Two harnesses cross the face of a robot's elbow casting and must be tied down on the way, so that they don't rub as the joint swings. Design the support they lie on; 3,000 a year.

Take the casting's face as z = 0, with y along the cables and x square to them. The cables lie on the -x side of x = 0.
- Tie points at y = -51 and y = 25.
- The thicker harness, up to 12 across, runs at z = 32.5; the thinner, up to 8, at z = 19.5.
- M6 tapped holes in the face, at (x, y) = (15.8, -15.2), (11.5, 68.8) and (29.9, 84.5).

The pull is a few newtons from the flexing loops, repeated at every move. There is oil mist, and the cables mustn't meet a sharp bend or a loose screw.

One bent sheet does the job: a foot on the casting and a leg that the cables lie against. I cut it by laser from 3 mm S235 and bend it once, to an inner radius of 3. The thickness is for stiffness under repeated tugging, not strength.

The leg is 120 long, so it carries both tie points with some length beyond each. It stands 38 high and backs both harnesses. At each tie point there are two slots, 7 × 3 mm, at heights of 14 and 26, for cable ties. Left as square laser cuts, the leg's edges would wear the moving cables at its ends and the ties in the slots. So I round the leg's edges and the slots' to 0.5 mm on both faces, while the blank is still flat. The guide is painted once it's bent.

The foot isn't a plain strip, because the three holes don't lie in a row. It runs along the leg past the first hole, then reaches out diagonally to the other two. That gives a base about 100 mm long between the outer screws, which resists the cables' twist. The holes are 6.6 for M6. All three are on the side away from the cables, so no screw head can chafe them.

The part in CadQuery (millimetres):

```python
"""Cable guide."""

import math
import cadquery as cq

CLEARANCE = {3: 3.4, 4: 4.5, 5: 5.5, 6: 6.6, 8: 9, 10: 11, 12: 13.5}

BRACKET_SHEET = 3
BEND = 3
BEAM = (-88, -20)
TILT = math.radians(74)
GUIDE = cq.Plane(origin=(170, BEAM[1], 36), xDir=(math.cos(TILT), 0, -math.sin(TILT)), normal=(0, 1, 0))
GUIDE_TIES = (-51, 25)
GUIDE_SCREWS = [(107, BEAM[1], 6), (97, BEAM[1], -16), (189, BEAM[1], 25)]  # in the casting's own frame, which GUIDE turns into the guide's; the third is the one beside the leg


def angle_section(foot, leg):
    """A bent strip: the foot lies on z = 0 along +x, the leg's back on x = 0."""
    outer = BEND + BRACKET_SHEET
    return (
        cq.Workplane("XZ")
        .moveTo(foot, 0)
        .lineTo(outer, 0)
        .tangentArcPoint((0, outer), relative=False)
        .lineTo(0, leg)
        .lineTo(BRACKET_SHEET, leg)
        .lineTo(BRACKET_SHEET, outer)
        .tangentArcPoint((outer, BRACKET_SHEET), relative=False)
        .lineTo(foot, BRACKET_SHEET)
        .close()
    )


def flat_foot(corners):
    """A plate through corners (x, y) or (x, y, radius)."""
    plate = cq.Workplane("XY").polyline([c[:2] for c in corners]).close().extrude(BRACKET_SHEET)
    for x, y, radius in [c for c in corners if len(c) > 2]:
        corner = cq.selectors.NearestToPointSelector((x, y, BRACKET_SHEET / 2))
        plate = plate.edges("|Z").edges(corner).fillet(radius)
    return plate


def shelf(width, leg, foot, holes, slots):
    """A leg that the harness is tied to, bent up from a flat foot."""
    part = angle_section(SHELF_ROOT, leg).extrude(width / 2, both=True)
    part = part.cut(cq.Workplane("YZ").pushPoints(slots).slot2D(*TIE_SLOT).extrude(BRACKET_SHEET))
    # All edges of the leg's two faces but the lowest, where the bend begins; the foot joins later, so the rounding ends at its root
    part = (
        part.edges("not |X")
        .filter(lambda e: e.Center().z > BEND + BRACKET_SHEET + 0.1)
        .fillet(EDGE_RADIUS)
    )
    part = part.union(flat_foot(foot))
    return part.cut(cq.Workplane("XY").pushPoints(holes).circle(CLEARANCE[6] / 2).extrude(BRACKET_SHEET))


SHELF_ROOT, TIE_SLOT = 8, (7, 3)
EDGE_RADIUS = 0.5  # on the edges of leg and slots, which cables and ties rub on
CABLE_GUIDE = (120, 38, [(SHELF_ROOT, -60), (16, -60, 3), (22, -30, 6), (22, 55, 6), (43, 81, 4), (28, 99, 4), (3, 78, 3), (3, 63), (SHELF_ROOT, 60)],
               [GUIDE.toLocalCoords(cq.Vector(*p)).toTuple()[:2] for p in GUIDE_SCREWS], [(u, v) for u in GUIDE_TIES for v in (14, 26)])

result = shelf(*CABLE_GUIDE)
```
